Please design the plate that presses each end of a 400 A cartridge fuse onto its copper terminal. A unit has six, which makes 9,000 a year.

The fuse's flat blade is 41.3 wide, 6.35 thick and 47.6 long. Two M8 studs rise from the terminal, one on each side of the blade, 51 apart. The line through them crosses the blade 17 from its free end; the fuse's body begins 30.6 on the other side of that line. At the load end a 6 mm pin stands 20 from the line, on the body's side, and rises past the plate.

A nut on a conical washer 18 across, tightened to 10 N m, pulls on each stud. Across the blade, barriers leave 56 to each side of its middle. The joint runs warm for years indoors, and an electrician takes the plate off at every fuse change.

Each nut pulls about 10 / (0.2 × 0.008) = 6,250 N, and the plate has to bridge the blade without folding over its edges. Copper 6.35 thick and 32 wide sees 6,250 × 4.85 / 215 = 141 MPa there, which half-hard copper carries. Copper also spreads the joint's heat, and tin keeps the surface sound.

The 32 width covers the blade to within 1 of its free end and leaves 1 to the pin on the other side. The 80 length puts 10 of copper outside each 9 mm hole and stays well inside the barriers.

The plate is symmetrical, so it can't be fitted the wrong way round. Corners have a radius of 4.

Nine thousand a year of one flat shape pays for a die, which blanks the outline and pierces both holes in one stroke.

CAD program (build123d, mm):

```python
"""Fuse clamp."""

from build123d import *

FRONT = Vector(0, 1, 0)
BAR = 6.35
CLEAR_M8 = 9
JAW_W = 32
PAD_W = 80
PAD_STUD = 25.5
PAD_STUDS = [(0, 0, z) for z in (-PAD_STUD, PAD_STUD)]


def facing(way, points):
    """Places whose z axis points that way."""
    return [Plane(Vector(point), z_dir=way).location for point in points]


def holes(way, d, points, reach=8):
    """Round holes in the piece being built, to both sides of each point."""
    with Locations(*facing(way, points)):
        Cylinder(d / 2, 2 * reach, mode=Mode.SUBTRACT)


with BuildPart() as clamp:
    with BuildSketch(Plane.XZ):
        RectangleRounded(JAW_W, PAD_W, 4)
    extrude(amount=-BAR)
    holes(FRONT, CLEAR_M8, PAD_STUDS)

result = clamp.part
```
